- Forms the upper half of two output bearing seats in a split gear housing.
- Datum: middle of the split face, at the outer side of the bar.
- Bearings: 125 mm outside diameter, 33.25 mm wide, centred on the split at ±152.4 mm.
- In each bore, a retainer spigot reaches 13 mm in from outside. Inboard of the bearing, a grease baffle and its gap need 16.7 mm.
- Retainers have six M10 screws on a 158 mm circle, one straight above the bore.
- The lower bar, 616 mm long, has M20 threads at 0 and ±240 mm, 26 mm in from the outer side.
- The hood's side plate and ends, and a joint flange at each end, are welded to the bar.
- A 10 mm dowel in each joint flange locates the hood on the lower half.
- Each bearing lifts with up to 2.7 kN and pushes lengthwise with 3.6 kN.
- 50 a year.

Adding up what sits in the bore gives the bar's depth: 13 + 33.3 + 16.7 = 63 mm. Its length matches the lower bar at 616 mm.

At 95 mm high, 32.5 mm of steel remains over each bore. Treat that crown as a beam 240 mm long between bolts, with 2.7 kN in the middle: the moment is 162 N m and the stress about 15 MPa. S235 is ample, and it welds to the hood.

The bar is sawn from flat stock. After welding and stress relief its split face is machined. With the lower bar bolted on, the flanges are then reamed for their dowels and the half bores cut, so the two halves make one round seat. The dowels bring them back to it after parting; the bolts alone would let the hood shift by 0.75 mm either way, the play of the flanges' M12 bolts in their 13.5 mm holes.

The bolt holes are 22 mm, for M20. With one retainer screw straight up, three of the six fall in this bar and none lands on the split.

CAD program (build123d, mm):

```python
"""Upper bar."""

from build123d import *

INCH = 25.4
OUTPUT_Y = 6 * INCH
PITCH = {4: 0.7, 6: 1, 8: 1.25, 10: 1.5, 12: 1.75, 20: 2.5, 40: 1.5}
PIPE_1_8, PIPE_1_4, PIPE_3_4, PIPE_1 = 9.73, 13.16, 26.44, 33.25
PIPE_2 = 60.3  # straight 2 in pipe thread
PITCH |= {PIPE_1_8: 0.907, PIPE_1_4: 1.337, PIPE_3_4: 1.814, PIPE_1: 2.309, PIPE_2: 2.209}
INSIDE_X = 92
BAR_X, BAR_L, BAR_H = 155, 616, 95
BAR_T = BAR_X - INSIDE_X
JOINT_PITCH = 240
JOINT_INSET = 26
JOINT_M = 20
JOINT_CLEAR = 22
JOINT_DEPTH = 36
OUT_BEARING = (70, 125, 33.25, 31, 27)
SCREWS = 6
SCREW_M = 10
SCREW_DEPTH = 21
OUT_CIRCLE = 158


def tapped(d, depth):
    Hole(d / 2, depth)
    Hole((d - PITCH[d]) / 2, depth + 3 * PITCH[d])


def screw_circle(d):
    return PolarLocations(d / 2, SCREWS, start_angle=90)


side = 1

with BuildPart() as bar:
    with Locations((0, side * BAR_H / 2, -BAR_T / 2)):
        Box(BAR_L, BAR_H, BAR_T)
    with GridLocations(2 * OUTPUT_Y, 0, 2, 1):
        Hole(OUT_BEARING[1] / 2)  # H7 seat of the 32214 cup
        with screw_circle(OUT_CIRCLE):
            tapped(SCREW_M, SCREW_DEPTH)
    with Locations(Pos(0, 0, -JOINT_INSET) * Rot(90 * side, 0, 0)):
        with GridLocations(JOINT_PITCH, 0, 3, 1):
            if side > 0:
                Hole(JOINT_CLEAR / 2)
            else:
                tapped(JOINT_M, JOINT_DEPTH)

result = bar.part
```
